- Front or rear wall of the tilting head of a welding positioner. One design should serve both places; 1,200 a year.
- It is welded between two end plates 268 mm apart and under a top plate, 73 mm above the head's open underside.
- The walls' outer faces are 132 mm apart. A bearing sleeve of 114.9 mm diameter stands midway between them.
- Positions from the lower left corner, seen from the front, in mm:
  - torch bracket, M8: 117 and 193 along, 13 and 53 up
  - current brush, M6: 51 and 75 along, 40 up
  - gear guard, M4: 14 and 95 along, 65 up
  - bottom cover, M4 from below: 104 and 244 along
- The bracket brings up to 20 N m, which tips it about its long side.

The sleeve decides the thickness. Half of 132 less 57.45 leaves 8.55 mm, so 8 mm plate fits with about 0.5 mm to spare.

That is also enough for the threads. The bracket's 20 N m over screw rows 40 mm apart is 500 N a row, or 250 N a screw, which M8 in 8 mm of steel holds easily. The cover's M4 threads go 10 mm up into the lower edge, with 2 mm of metal on each side.

The wall is a plain 268 × 73 mm rectangle, laser-cut from S235 because it is welded on three edges. It is tapped after welding, so heat and spatter don't spoil the threads. Every wall gets all the holes, and those for bracket, brush and guard go right through. The same piece then fits front and rear, and bracket and brush can go on either side.

The model, in build123d:

```python
"""Head side. Front and rear are alike, so bracket and brush can go on either.

x runs along the wall and y up, from an origin 144 mm along and 50 mm up from the lower left corner.
"""

from build123d import *

PITCH = {3: 0.5, 4: 0.7, 5: 0.8, 6: 1, 8: 1.25, 12: 1.75}
CORE = {3: 2.5, 4: 3.3, 5: 4.2, 6: 5, 8: 6.8, 12: 10.2}  # tap drills
SHOULDER_X = 160  # the head's shoulders, between the bushes
TRUNNION_FLANGE = 7
SECTOR_T = 20
HEAD_LEFT, HEAD_RIGHT = -SHOULDER_X + TRUNNION_FLANGE, SHOULDER_X - SECTOR_T - TRUNNION_FLANGE
HEAD_TOP = 31
HEAD_BOTTOM = -50
HEAD_WALL = 8
HEAD_END_T = 9
HEAD_INSIDE = (HEAD_LEFT + HEAD_END_T, HEAD_RIGHT - HEAD_END_T)
HEAD_CEILING = HEAD_TOP - HEAD_WALL
SPINDLE_X = 11
COVER_SCREW_X = (-40, 100)
COVER_THREAD = 10
GUARD_SCREWS = [(-130, 15), (-49, 15)]
BRUSH_X = SPINDLE_X - 92
HOLDER_SCREWS = [(BRUSH_X + dx, -10) for dx in (-12, 12)]
BRACKET = 50
BRACKET_TOP = 8
BRACKET_SCREWS = (76, 40)
BRACKET_Z = BRACKET_TOP - BRACKET / 2
UP = (Align.CENTER, Align.CENTER, Align.MIN)
CUT = Mode.SUBTRACT


def facing(origin, z_dir, x_dir=None):
    """A place whose z points along z_dir."""
    return Plane(origin=origin, x_dir=x_dir, z_dir=z_dir).location


def rod(diameter, z0, z1, mode=Mode.ADD):
    with Locations((0, 0, min(z0, z1))):
        Cylinder(diameter / 2, abs(z1 - z0), align=UP, mode=mode)


def block(x0, x1, y0, y1, z0, z1, mode=Mode.ADD):
    with Locations(((x0 + x1) / 2, (y0 + y1) / 2, (z0 + z1) / 2)):
        Box(abs(x1 - x0), abs(y1 - y0), abs(z1 - z0), mode=mode)


def tapped(thread, depth):
    """A blind thread down from z = 0, and the drilled room under it."""
    rod(thread, -depth, 0, CUT)
    rod(CORE[thread], -depth - 2.5 * PITCH[thread], 0, CUT)


BRACKET_SCREWS_AT = [(a * BRACKET_SCREWS[0] / 2, b * BRACKET_SCREWS[1] / 2) for a in (-1, 1) for b in (-1, 1)]
SIDE_THREADS = {8: [(SPINDLE_X + x, BRACKET_Z + z) for x, z in BRACKET_SCREWS_AT], 6: HOLDER_SCREWS, 4: GUARD_SCREWS}

with BuildPart() as side:
    block(*HEAD_INSIDE, HEAD_BOTTOM, HEAD_CEILING, 0, HEAD_WALL)
    for thread, places in SIDE_THREADS.items():
        with Locations(*places):
            rod(thread, 0, HEAD_WALL, CUT)
    with Locations(*[facing((x, HEAD_BOTTOM, HEAD_WALL / 2), (0, -1, 0)) for x in COVER_SCREW_X]):
        tapped(4, COVER_THREAD)

result = side.part
```
